Each side beam of a small tracked vehicle is a 4 mm steel channel, 105 mm high, with its back upright and its flanges pointing outboard. The flanges reach 52 mm from the back's inner face and lie 97 mm apart inside. Over a length of 350 mm, two bosses of 30 mm diameter cross the beam and carry wheel stubs. Their centres are 53 and 236 mm from the front of that length and 29 mm above the lower flange's inside. The bosses are already fixed in the channel's back. Between them the back has a window, 84 mm long and 62 mm high, at mid-height and centred 161 mm from the front of that length.

Design the part that supports the bosses further out and stiffens the beam against twist. One wheel can push up with 900 N, 110 mm outboard of the back's inner face. The vehicle works outdoors in mud. We need 400 a year.

An open channel is weak in twist, and the wheel hangs well outside it. A flat plate welded between the flanges turns it into a box, which would be some 150 times stiffer if the back were whole. The window costs about a quarter of that and leaves a little over 100 times. At 45 mm from the channel's inner face, the plate leaves a ledge of about 6 mm on each flange for a fillet weld.

The boss levers on the channel's back, so the plate takes 900 x 108 / 43 = 2.3 kN in its own plane. On a 30 mm boss and 1.5 mm of thickness that is 50 MPa, which mild steel S235 carries easily. Shear from the twist is only about 6 MPa, so nothing thicker is needed.

The blank is 350 x 96 mm and laser-cut, with no bends. Its two holes are 30.2 mm, so that the plate slips over the bosses before welding. At 97 mm the blank would have no play between the flanges, and it would jam wherever the channel is folded slightly tight. So each long edge stays 0.5 mm clear of its flange, and the weld bridges the gaps. It is coated with the frame.

CAD program (build123d, mm):

```python
"""Beam plate. Closes the channel to a box; x runs rearward and y up. The front end is at x = 180, and the lower flange's inside at y = 104."""

from build123d import *

CARCASS, LUG_H = 8, 27
CROWN_H = 16
ROAD_WHEEL_D = 164
ROAD_WHEEL_X = (233, 416)
TREAD_OUT, CROWN_IN = CARCASS / 2 + LUG_H, CARCASS / 2 + CROWN_H
ROAD_WHEEL_Z = TREAD_OUT + CROWN_IN + ROAD_WHEEL_D / 2
RAIL_T = 4
RAIL_TOP = 205
RAIL_BOTTOM = 100
BEAM_X = (180, 530)
BEAM_PLATE_T = 1.5
BEAM_PLATE_GAP = 0.5  # to each flange, so that the plate goes into a tight channel; the weld bridges it
BOSS_D = 30

with BuildPart() as plate:
    with BuildSketch():
        with Locations((BEAM_X[0], RAIL_BOTTOM + RAIL_T + BEAM_PLATE_GAP)):
            Rectangle(BEAM_X[1] - BEAM_X[0], RAIL_TOP - RAIL_BOTTOM - 2 * (RAIL_T + BEAM_PLATE_GAP), align=Align.MIN)
        with Locations([(x, ROAD_WHEEL_Z) for x in ROAD_WHEEL_X]):
            Circle(BOSS_D / 2 + 0.1, mode=Mode.SUBTRACT)
    extrude(amount=BEAM_PLATE_T / 2, both=True)

result = plate.part
```
